A walking robot's torso stands rigidly on its pelvis, and this post is the only link between them. The pelvis floor and the torso floor, both 8 mm plates, lie 76 mm apart from face to face; each has a 47 mm bore on the common axis and six 6.6 mm holes on a 57 mm circle round it. The post must bear the peak torque of both hips, 660 N m of bending in any direction, has a sensor 37 mm behind its axis, and is needed 50 times a year.

Bending can come from any side, so a round post is the plain answer, turned from 7075-T6 bar.

It is 70 mm across, which leaves 3.5 mm of metal outside the M6 threads and 2 mm to the sensor. A bore of 43 mm takes out 38% of the section but only 14% of its bending stiffness. With the threads taken off, 660 N m gives about 25 MPa.

The joints matter more than the tube. The most loaded of six screws sees 4 × 660 N m / (6 × 0.057 m) = 7.7 kN, which an M6 of class 12.9 holds by its preload. The threads are 18 mm deep at both ends.

A pilot 3.5 mm long at each end enters the plates' bores with 0.03 mm of play. The pilots set the position and take side loads, so the screws only clamp.

The model, in OpenSCAD:

```openscad
// Waist column.

$fn = 180;
eps = 0.01;

PILOT_PLAY = 0.03;
LEAD = 0.5;
EDGE = 0.3;
PITCH = 1;  // M6, ISO 261 coarse
PILOT = 3.5;  // how far the pilot of a link or column enters its seat; 2.7 of it bear, past both lead-ins

mount_z = 14;
HIP_BRACKET_Y = [46, 58];
YAW_OUTPUT_Z = HIP_BRACKET_Y[1];
PELVIS_FLOOR = YAW_OUTPUT_Z + mount_z;
WAIST = 70;
WAIST_BORE = 43;
WAIST_PILOT = 47;
WAIST_PCD = 57;
FLOOR_Z = 148;

outside = WAIST;
bore = WAIST_BORE;
pilot = WAIST_PILOT - PILOT_PLAY;
length = FLOOR_Z - PELVIS_FLOOR;
pcd = WAIST_PCD;
count = 6;
screw = 6;

function corner(p) = [p[0] / 2, p[1]];
function toward(a, b, distance) = a + (b - a) * distance / norm(b - a);

// Revolves corners [diameter, z] about z; a third number chamfers that corner.
module turned(profile) {
    n = len(profile);
    rotate_extrude()
        polygon([
            for (k = [0 : n - 1])
                let (p = profile[k], neighbours = [profile[(k + n - 1) % n], profile[(k + 1) % n]])
                    each len(p) > 2
                        ? [for (q = neighbours) toward(corner(p), corner(q), p[2])]
                        : [corner(p)]
        ]);
}

// Holes on a bolt circle, from start to end along z.
module holes(pcd, count, d, start, end) {
    for (k = [0 : count - 1])
        rotate([0, 0, 360 * k / count])
            translate([pcd / 2, 0, start])
                rotate([end > start ? 0 : 180, 0, 0])
                    translate([0, 0, -eps])
                        cylinder(d = d, h = abs(end - start) + eps);
}

// Blind threads; the tap drill goes two pitches deeper.
module tapped(pcd, count, d, start, end) {
    holes(pcd, count, d, start, end);
    holes(pcd, count, d - PITCH, start, end + sign(end - start) * 2 * PITCH);
}

difference() {
    turned([
        [bore, -PILOT, LEAD],
        [pilot, -PILOT, EDGE],
        [pilot, 0],
        [outside, 0, EDGE],
        [outside, length, EDGE],
        [pilot, length],
        [pilot, length + PILOT, EDGE],
        [bore, length + PILOT, LEAD]
    ]);
    tapped(pcd, count, screw, 0, 3 * screw);
    tapped(pcd, count, screw, length, length - 3 * screw);
}
```
